This socket holds a below-elbow arm prosthesis on the wearer's bare limb, by gripping above the elbow. It follows a scan: on the reference limb the tissue can be pressed from 66 mm at 210 mm behind the wrist face to 55 mm at 245 mm, and the limb ends at 110 mm. Two electrodes, 27 x 18 mm in rubber sleeves 1.2 mm thick, must touch the skin on the palm and back sides at 150 mm.

It sits in a rigid outer socket, whose bore is about 83 x 73 mm at 180 mm, with four ribs for the limb end from 126 to 172 mm. Four M3 screws enter through that socket's 2 mm wall, about 230 mm behind the wrist, and share a 300 N pull along the arm. It must come out for cleaning, and stand sweat and daily washing. We need 400 a year, no two alike.

No two limbs match, so any mould would serve once. I print it in PA12 powder straight from the scan, then polish it and seal it all over with a skin-safe paint, because bare sintered nylon holds sweat.

The wall is 3 mm. The wings follow the 66 to 55 mm narrowing and so hang on the limb. Their edge would cut into the arm under load, so the brim rolls outward to a round of 2.2 mm radius and runs out into the wall.

Each electrode window is 29.4 x 20.4 mm, which takes the case and its sleeve. A 2 mm rim round it gives the sleeve more depth to seal on.

At the four screws, 10 mm bosses reach out to the outer socket. Each has a blind 4 mm hole, 4.9 mm deep, for a threaded insert, so no metal comes through to the skin. Each screw carries 300 / 4 = 75 N if they share evenly.

The model, in build123d:

```python
"""Inner socket. Holds the limb and cups the elbow. It is worn on bare skin, so its brim is rolled outward, and it is smoothed and sealed all over."""

import math
from bisect import bisect
from functools import cache
from itertools import accumulate
from build123d import *

SOCKET_ROWS = [(-245, -54, 35, -80, 0.5, 2.1), (-212, -53.5, 34.5, -72.5, 5.5, 2.1), (-180, -53, 34, -66, 11, (3, 2.1)), (-120, -48, 32, -52, 20, (3.8, 2)), (-75, -45, 30.5, -41, 27, (4.6, 2)),
               (-53, -44.5, 29, -35.5, 27, (4.4, 2)), (-34, -32.5, 26.5, -31, 25.5, (2.2, 2)), (-18, -27.5, 25.5, -27, 25.2, 2), (-2, -25, 25, -25, 25, 2)]
LINER_ROWS = [(-262, -46, 32, -75, -12, 2.1), (-245, -46, 32, -70.5, -9.5, 2.1), (-231, -47.5, 32, -70.5, -4.3, 2.1), (-210, -51, 32, -69.5, 2.5, 2.1), (-180, -49, 30, -60, 5, 2.1),
              (-150, -42, 25, -48, 6, 2.1), (-108, -32, 18, -35, 8, 2)]
LINER_TRIM = [(-171, 48), (-182, 32), (-195, 20.5), (-214, 18), (-239, 14.5), (-255, -4), (-256, -26), (-246, -35), (-237, -43), (-224, -56)]
BRIM_R = 2.2
BRIM_PROUD = 0.15
BRIM_BLEND = 6.5
LINER_INSERT = (4, 4, 4.8)
SOCKET_WALL = 2
LINER_WALL = 3
LINER_SPOT_FACE = 0.15
PORT_X = -11
PORT_ANGLE = 45
POWER_SIGHT, POWER_ANGLE = (-76, -5, -7), 135  # the power button lies that way from the socket's middle
LINER_SCREW_SIGHTS, ELECTRODE_SIGHT = [(-231, 1, -35), (-228, -39, -35)], (-150, -8, -21)
BATTERY_OFFSET = 12
ELECTRODE, MOUNT_WALL, MOUNT_HEIGHT, ELECTRODE_SUNK = (27, 18, 9.5), 1.2, 6, 4.5


def cross_section(x, y0, y1, z0, z1, n, mid, slope, side):
    """The outline across X at x: y0 to y1 wide at height mid, z0 to z1 high. n: 2 an ellipse, 3 full, 6 nearly square; (above, below) if they differ. Both halves lean in from mid by slope, the draft."""
    y, half, edges = (y0 + y1) / 2, (y1 - y0) / 2, []
    for high, power in zip((z1 - mid, z0 - mid), n if isinstance(n, tuple) else (n, n)):
        if abs(high) < 1e-6:
            edges.append(Edge.make_line((x, y1, mid), (x, y0, mid)))
            continue
        lean = min(slope * abs(high), 0.6 * half)
        turns = [k * math.pi / 400 for k in range(401)]
        rise = [abs(math.sin(t)) ** (2 / power) if 0 < k < 400 else 0 for k, t in enumerate(turns)]
        fine = [Vector(x, y + (half - lean * r) * math.copysign(abs(math.cos(t)) ** (2 / power), math.cos(t)), mid + high * r) for t, r in zip(turns, rise)]
        run = [0, *accumulate((b - a).length for a, b in zip(fine, fine[1:]))]
        spots = [(bisect(run, s := run[-1] * k / 12) - 1, s) for k in range(1, 12)]
        points = [fine[0], *(fine[i] + (fine[i + 1] - fine[i]) * ((s - run[i]) / (run[i + 1] - run[i])) for i, s in spots), fine[-1]]
        ways = [Vector(0, -lean, way * high).normalized() * (run[-1] / 12) for way in (1, -1)]
        edges.append(Edge.make_spline(points, ways, parameters=list(range(13)), scale=False))
    return Wire([edges[side < 0], Edge.make_line((x, y0, mid), (x, y1, mid))] if side else edges)


def rounded(s, depth, how):
    """Rows that close the end s over depth: a "dome", a barrel about "y" or "z" (which narrows at its tip, for draft), or "flat" with an edge of that radius."""
    x, y0, y1, z0, z1, n, mid = s
    y, out = (y0 + y1) / 2, []
    for f in (0.12, 0.2, 0.3, 0.4, 0.5, 0.6, 0.7, 0.8, 0.87, 0.93, 0.97, 0.99, 1):
        fy, fz = {"dome": (f, f), "y": (1, f), "z": (f, 1 - (1 - f) ** 4 * 1.3), "flat": (1, 1)}[how]
        edge = abs(depth) * (1 - f) * (how == "flat")
        out.append((x + depth * (1 - math.sqrt(1 - f * f)), y + (y0 - y) * fy + edge, y + (y1 - y) * fy - edge, mid + (z0 - mid) * fz + edge, mid + (z1 - mid) * fz - edge, n, mid))
    return out


def even(rows, count=20):
    """Rows at even steps, on curves that pass through the given ones and never overshoot them: a loft through uneven sections bulges."""
    flat = [(*r[:5], *(r[5] if isinstance(r[5], tuple) else (r[5], r[5])), r[6]) for r in rows]
    steps = [math.hypot(b[0] - a[0], max(abs(v - u) for u, v in zip(a[1:5], b[1:5]))) for a, b in zip(flat, flat[1:])]
    rates = [[(v - u) / h for u, v in zip(a, b)] for a, b, h in zip(flat, flat[1:], steps)]
    slopes = [rates[0], *([2 * p * q / (p + q) if p * q > 0 else 0 for p, q in zip(a, b)] for a, b in zip(rates, rates[1:])), rates[-1]]
    out = []
    for i in range(count):
        s, k = i * sum(steps) / (count - 1), 0
        while k < len(steps) - 1 and s > steps[k]:
            s, k = s - steps[k], k + 1
        t, h = s / steps[k], steps[k]
        r = [(1 + 2 * t) * (1 - t) ** 2 * a + t * (1 - t) ** 2 * h * p + t * t * (3 - 2 * t) * b + t * t * (t - 1) * h * q for a, b, p, q in zip(flat[k], flat[k + 1], slopes[k], slopes[k + 1])]
        out.append((*r[:5], (r[5], r[6]), r[7]))
    return out


def laid(rows, wall, start, end, past, count=20):
    rows = [(*r[:5], r[5] if len(r) > 5 else 2.5, r[6] if len(r) > 6 else (r[3] + r[4]) / 2) for r in rows]
    if wall:
        slope = lambda k, i: (rows[min(k + 1, len(rows) - 1)][i] - rows[max(k - 1, 0)][i]) / (rows[min(k + 1, len(rows) - 1)][0] - rows[max(k - 1, 0)][0])
        rows = [(r[0], *(r[i] + wall * math.hypot(1, slope(k, i)) * (1 if i % 2 else -1) for i in range(1, 5)), *r[5:]) for k, r in enumerate(rows)]
    for way, how in ((1, start), (-1, end)):
        first, rest = (rows[0], rows[1:]) if way > 0 else (rows[-1], rows[-2::-1])
        first = (first[0] + way * (wall if how else -past * bool(wall)), *first[1:])
        rows = ((rounded(first, way * max(how[0] - wall, 1), how[1]) if how else [first]) + rest)[::way]
    return even(rows, count)


def body(rows, wall=0.0, start=None, end=None, side=0, past=1.0, draft=1.5, at=Plane.XY):
    """A smooth solid along X through rows (x, y0, y1, z0, z1, n, mid); n and mid may be left off; mid = z0 (a flat bottom) is for solid bodies with square or dome ends only.
    start, end: (depth, "dome", "y", "z" or "flat") closes that end inside the first or last x, round or with an edge radius, and the next row lies further in than depth; None cuts it square and leaves it open.
    With wall: the room inside, which runs past an open end. side: 1 or -1 gives only what lies above or below mid; a room then reaches 1 past it, so that a half shell is the one less the other. at: where X, Y and Z lie."""
    rows = [(*r[:6], r[6] - side * bool(wall)) for r in laid(rows, wall, start, end, past)]
    near = [(rows[max(k - 1, 0)], rows[min(k + 1, len(rows) - 1)]) for k in range(len(rows))]
    steep = [min(math.hypot(1, max(abs(b[1] - a[1]), abs(b[2] - a[2])) / (b[0] - a[0])), 4) for a, b in near]
    return Solid.make_loft([at * cross_section(*r, math.tan(math.radians(draft)) * s, side) for r, s in zip(rows, steep)])


TURNS = [(math.cos(k * math.pi / 10), math.sin(k * math.pi / 10)) for k in range(20)]


def oval_points(middle, long, cross, full, corner=None):
    """Points round a section on two half axes; corner is the fullness of its second quarter, if that differs."""
    powers = [corner if corner and c < 0 < s else full for c, s in TURNS]
    return [middle + (long * c + cross * s) / (abs(c) ** n + abs(s) ** n) ** (1 / n) for (c, s), n in zip(TURNS, powers)]


def hoop(points):
    tangent = (points[1] - points[-1]) / 2
    halves = [(points[:11], [tangent, -tangent]), ([*points[10:], points[0]], [-tangent, tangent])]
    return Wire([Edge.make_spline(list(half), ways, parameters=list(range(11)), scale=False) for half, ways in halves])


CUT = Mode.SUBTRACT


def polar(r, angle):
    return r * math.cos(math.radians(angle)), r * math.sin(math.radians(angle))


def turned(steps, at=(0, 0, 0), along=(0, 0, 1)):
    """A solid of revolution through (diameter, distance) pairs."""
    plane = Plane(at, z_dir=along)
    points = [(0, steps[0][1]), *steps, (0, steps[-1][1])]
    points = [p for p, before in zip(points, [None, *points]) if p != before]
    return Solid.revolve(Face(Wire.make_polygon([plane.from_local_coords((d / 2, 0, z)) for d, z in points])), 360, Axis(at, along))


def rod(d, start, end, at=(0, 0, 0), along=(0, 0, 1)):
    return turned([(d, start), (d, end)], at, along)


def belt(circles):
    """The face inside a belt round circles (x, y, r), listed counter-clockwise; r = 0 is a corner."""
    spans = []
    for (x, y, r), (u, v, s) in zip(circles, circles[1:] + circles[:1]):
        out = Vector(*polar(1, math.degrees(math.atan2(v - y, u - x) - math.acos((r - s) / math.hypot(u - x, v - y)))))
        spans.append((Vector(x, y) + out * r, Vector(u, v) + out * s))
    edges = [Edge.make_line(*span) for span in spans]
    edges += [Edge.make_tangent_arc(b, b - a, c) for (a, b), (c, _) in zip(spans, spans[1:] + spans[:1]) if (c - b).length > 1e-6]
    return Face(Wire(edges))


def oval(size, start, end, radius=None, plane=Plane.XY):
    """An ellipse, or with a radius a rounded rectangle, drawn out between two heights."""
    with BuildPart() as part:
        with BuildSketch(plane.offset(start)):
            if radius:
                RectangleRounded(size[0], size[1], radius)
            else:
                Ellipse(size[0] / 2, size[1] / 2)
        extrude(amount=end - start)
    return part.part


def grown(size, by):
    return size[0] + 2 * by, size[1] + 2 * by


def around(angle):
    """The way out from the wrist's axis, at that angle from the back of the hand toward the thumb."""
    return Vector(0, math.sin(math.radians(angle)), -math.cos(math.radians(angle)))


def on_skin(solid, inside, way):
    """The tangent plane where a line from inside leaves a body."""
    point, normal = max(solid.find_intersection_points(Axis(inside, way)), key=lambda hit: hit[0].dot(Vector(way)))
    return Plane(point, x_dir=Vector(1, 0, 0) - normal * normal.X, z_dir=normal)


@cache
def socket_body(wall=0.0):
    return Solid.make_loft([hoop(oval_points(Vector(x, (y0 + y1) / 2, mid), Vector(0, (y1 - y0) / 2, 0), Vector(0, 0, z1 - mid), full, corner))
                            for x, y0, y1, _, z1, (corner, full), mid in laid(SOCKET_ROWS, wall, None, None, 1, 36)])


@cache
def liner_body(wall=0.0):
    return body(LINER_ROWS, wall, end=(20, "dome"), draft=0)


@cache
def socket_places():
    """Planes of the power button, the battery, the charging port, both electrodes and the four screws of the inner socket."""
    away = -around(POWER_ANGLE)
    return dict(power=on_skin(socket_body(), POWER_SIGHT, -away), battery=Plane(Vector(POWER_SIGHT) + away * BATTERY_OFFSET, (1, 0, 0), away),
                port=Plane((PORT_X, 0, 0), around(PORT_ANGLE + 90), around(PORT_ANGLE)),
                electrodes=[on_skin(liner_body(), ELECTRODE_SIGHT, (0, 0, s)).offset(-ELECTRODE_SUNK) for s in (1, -1)],
                screws=[on_skin(socket_body(), sight, (0, 0, s)).offset(-LINER_SPOT_FACE) for sight in LINER_SCREW_SIGHTS for s in (1, -1)])


def behind_trim(line):
    """What is trimmed away round the elbow."""
    with BuildPart() as part:
        with BuildSketch(Plane.XY.offset(-100)):
            with BuildLine():
                Spline(*line)
                Polyline(line[-1], (line[-1][0], -70), (-300, -70), (-300, line[0][1]), line[0])
            make_face()
        extrude(amount=150, dir=(0, 0, 1))
    return part.part


def rolled_brim(count=72):
    """A full round that curls away from the limb, and runs out into the wall's outside."""
    bore, sections = liner_body(LINER_WALL), []
    edge = (bore - behind_trim(LINER_TRIM)).faces().sort_by(Axis.X)[0].outer_wire()
    _, y, z = edge.bounding_box().center()
    on_bore = lambda p: on_skin(bore, (p.X, y, z), (0, p.Y - y, p.Z - z))
    for k in range(count):
        at = on_bore(edge @ (k / count))
        into = (edge % (k / count)).cross(at.z_dir) * math.copysign(1, (edge % 0).cross(on_bore(edge @ 0).z_dir).X)
        sag = at.to_local_coords(on_bore(at.origin + into * BRIM_BLEND).origin).Z
        drop = belt([(0, BRIM_R - BRIM_PROUD, BRIM_R), (BRIM_BLEND, 0.8 * LINER_WALL + sag, 0)])
        sections.append(Plane(at.origin, into, into.cross(at.z_dir)) * drop.outer_wire())
    runs = [sections[:count // 2 + 1], [*sections[count // 2:], sections[0]]]
    return Solid(Shell([face for run in runs for face in Shell.make_loft(run).faces()]))


at = socket_places()
with BuildPart() as part:
    add(liner_body())
    add([oval(grown(ELECTRODE, MOUNT_WALL + 2), 0, MOUNT_HEIGHT, 6, p) for p in at["electrodes"]])
    add([p.location * rod(10, -10, 0) & socket_body(SOCKET_WALL + 0.02) for p in at["screws"]])
    add(liner_body(LINER_WALL), mode=CUT)
    add(behind_trim(LINER_TRIM), mode=CUT)
    add(rolled_brim())
    add([oval(grown(ELECTRODE, MOUNT_WALL), -5, 10, 3 + MOUNT_WALL, p) for p in at["electrodes"]], mode=CUT)
    add([p.location * rod(LINER_INSERT[0], -SOCKET_WALL - LINER_INSERT[2], 0) for p in at["screws"]], mode=CUT)

result = part.part
```
